Once a turn, this gear must draw back a spring plunger, let it go, and then open and close a ball gate. It turns at 12.3 rpm on a 3 mm steel pin, its lower side moving rearward. x runs along the pin.

- Drive: a 10-tooth pinion, module 0.8, shift +0.4, 22.8 mm away, at x = 6.2 to 11.2, where its own 38.6 mm wheel begins. Ratio 4.7.
- Plunger: its line rises 20 degrees forward and passes 29 mm below the pin. Its tab, 3 mm wide about x = 0, reaches to 11 mm below the pin; at rest its front face is 7 mm ahead of it. Draw it 20 mm against 8 N, or 66 N if it jams late in the stroke.
- Gate: pivot 22.1 mm ahead of the pin and 36.0 mm above. A nose of 1.5 mm radius, 39.5 mm from the pivot, is sprung toward this gear and spans x = -2.6 to 4.8. Closed, its centre is 20 mm from the pin. It swings 20 degrees to open, only after the shot.
- End faces: a post at x = -2.65; a 10.1 mm pinion from 9.5, with its wheel from 14.5.

50,000 a year.

Lug, cam and teeth in one acetal moulding can't lose their timing, and acetal slides well on the steel pin.

The lug is 4 mm thick on a 15 mm radius. It meets the tab 9 mm ahead of the pin, passes under it, and rises off the tab's top after 20 mm of travel. It crosses the tab's full width. With a jam's 66 N acting 3 mm from its root, it bends at 198 N mm over about 6.7 mm³, or 30 MPa.

The cam lies beside it, at x = 3 to 5.4, where the gate's nose overlaps it by 1.8 mm. Its largest radius of 18.5 mm holds the gate shut. The gate opens between 106 and 178 degrees, after the lug has let go at 96, and closes more slowly, from 182 to 335.

The 47 teeth are 5 mm wide, since this is the most heavily loaded mesh. Their face is dished so that the next pinion can stand inside. The bore is 3.15 mm, with a wider well at one end for grease.

The part in CadQuery (millimetres):

```python
"""Cocking gear, drawn about z, which is the brief's x with the same zero; x here points rearward and y up, as the product's y and z do."""

import math
import cadquery as cq

DRAFT = 0.6  # degrees, on inner walls, ribs and posts
TAPER = math.tan(math.radians(DRAFT))
SEAT = (-25, 71.5)
ELEVATION = 20  # degrees by which the plunger's line rises forward
MODULE, WHEEL_TEETH, SHIFT, BACKLASH = 0.8, 47, 0.4, 0.14
WHEEL_R = MODULE * (WHEEL_TEETH / 2 + 1 - SHIFT)
RIM_R = 15.3
CAM_AT = (-46, 29)  # along and above the shot
HUB_X, CAM_X, CAM_T, OUTPUT_W = -2.5, 3, 2.4, 5
FEED_LOBE = (-4.4, 0)
WHEEL_W = 2.5
WHEEL_GAP = 0.8
HUB_GAP = 0.1
GEAR_X, GEAR_STEP = CAM_X + CAM_T + WHEEL_GAP, WHEEL_W + WHEEL_GAP
RUN = 0.15
PIN_D = 3
CAM_R, LUG_AT, LUG_D, LUG_LEAD = 18.5, 15, 4, 42
GATE_AT = (6, 119)
GATE_SWING = 20
TAIL_L = 39.5
NOSE_R = 1.5
GATE_FALL, GATE_RISE = (106, 178), (182, 335)  # degrees of the cocking gear


def sin(angle):
    return math.sin(math.radians(angle))


def cos(angle):
    return math.cos(math.radians(angle))


def polar(radius, angle, centre=(0, 0)):
    return centre[0] + radius * cos(angle), centre[1] + radius * sin(angle)


def swung(point, angle, centre=(0, 0)):
    x, y = point[0] - centre[0], point[1] - centre[1]
    return centre[0] + x * cos(angle) - y * sin(angle), centre[1] + x * sin(angle) + y * cos(angle)


def shot(along, above=0.0):
    """y and z of a place in the plane of the shot."""
    return SEAT[0] - along * cos(ELEVATION) + above * sin(ELEVATION), SEAT[1] + along * sin(ELEVATION) + above * cos(ELEVATION)


SHAFT = shot(*CAM_AT)
GEAR_XS = [GEAR_X + k * GEAR_STEP for k in range(3)]
LUG_PLACE = polar(LUG_AT, 270 - ELEVATION - LUG_LEAD)
GATE_SPAN = math.dist(GATE_AT, SHAFT)
NOSE = polar(TAIL_L, math.degrees(math.atan2(SHAFT[1] - GATE_AT[1], SHAFT[0] - GATE_AT[0])
                                  - math.acos((TAIL_L**2 + GATE_SPAN**2 - (CAM_R + NOSE_R) ** 2) / (2 * TAIL_L * GATE_SPAN))), GATE_AT)


def turned(*points):
    """A solid of revolution about z through points (r, z)."""
    return cq.Workplane("XZ").polyline(points).close().revolve(360, (0, 0, 0), (0, 1, 0))


def peg(radius, tip, root, chamfer=0.0):
    """A drafted post of that radius at its tip."""
    way = math.copysign(chamfer, root - tip)
    end = [(radius - chamfer, tip), (radius, tip + way)] if chamfer else [(radius, tip)]
    return turned((0, tip), *end, (radius + TAPER * abs(root - tip), root), (0, root))


def bore(diameter, mouth, bottom, lead_in=0.3):
    """A cored hole with a lead-in at its mouth."""
    r = diameter / 2
    return turned((0, mouth), (r + lead_in, mouth), (r, mouth + math.copysign(lead_in, bottom - mouth)), (r, bottom), (0, bottom))


def teeth(count, shift, tip, z, width):
    """An involute spur gear of 20 degrees, with a tooth on +x."""
    pitch = MODULE * count / 2
    base, root = pitch * cos(20), pitch + MODULE * (shift - 1.25)

    def flank(radius):
        involute = lambda angle: math.tan(angle) - angle
        half = (MODULE * (math.pi / 2 + 2 * shift * math.tan(math.radians(20))) - BACKLASH / 2) / (2 * pitch)
        return math.degrees(half + involute(math.radians(20)) - involute(math.acos(min(base / radius, 1))))

    def at(radius, side, k):
        return polar(radius, 360 * k / count + side * flank(radius))

    start = max(base, root)
    middle = start + 0.4 * (tip - start)
    outline = cq.Workplane("XY", origin=(0, 0, z)).moveTo(*at(start, -1, 0))
    for k in range(count):
        outline = (
            outline.threePointArc(at(middle, -1, k), at(tip, -1, k))
            .lineTo(*at(tip, 1, k))
            .threePointArc(at(middle, 1, k), at(start, 1, k))
            .threePointArc(polar(root, 360 * (k + 0.5) / count), at(start, -1, k + 1))
        )
    return outline.close().extrude(width)


def gate_angle(turn):
    """How far the gate has swung when the cocking gear has turned so far."""
    eased = lambda start, end: (1 - cos(180 * min(max((turn - start) / (end - start), 0), 1))) / 2
    return GATE_SWING * (eased(*GATE_FALL) - eased(*GATE_RISE))


def cam_point(turn):
    """Where the gate's nose touches the cam at that turn."""
    def nose(t):
        y, z = swung(NOSE, gate_angle(t), GATE_AT)
        return cq.Vector(*swung((y - SHAFT[0], z - SHAFT[1]), -t))

    way = (nose(turn + 0.01) - nose(turn - 0.01)).normalized()
    return nose(turn) + cq.Vector(way.y, -way.x) * NOSE_R


back = CAM_X + CAM_T
face, hub = back + OUTPUT_W, GEAR_XS[1] - HUB_GAP
start, end = GATE_FALL[0], GATE_RISE[1]

cam = (
    cq.Workplane("XY", origin=(0, 0, CAM_X))
    .spline([cam_point(start + (end - start) * k / 40) for k in range(41)])
    .threePointArc(cam_point((start + end + 360) / 2), cam_point(start))
    .close()
    .extrude(CAM_T)
)
feed_lobe = (
    cq.Workplane(cq.Plane(origin=(*FEED_LOBE, CAM_X), xDir=(1, 0, 0), normal=(0, 0, -1)))
    .polyline([(-1.2, -0.9), (1.7, -0.9), (1.7, 0.9), (-1.2, 0.9)])
    .close()
    .extrude(CAM_X - HUB_X, taper=DRAFT)
)

result = (
    cam.union(teeth(WHEEL_TEETH, -SHIFT, WHEEL_R, back, OUTPUT_W))
    .cut(turned((0, face), (0, hub), (3.1, hub), (3.3, back + 1.2), (RIM_R - 0.2, back + 1.2), (RIM_R, face)))
    .union(peg(3, HUB_X, CAM_X, 0.3))
    .union(feed_lobe)
    .cut(bore(PIN_D + RUN, hub, HUB_X))
    .cut(peg(PIN_D / 2 + 0.3, HUB_X + 2, HUB_X))  # a well for grease, which shortens the bore
    .union(peg(LUG_D / 2, HUB_X + 0.5, CAM_X, 0.3).translate((*LUG_PLACE, 0)))
    .cut(peg(0.7, HUB_X + 2, face).translate((*LUG_PLACE, 0)))
)
```
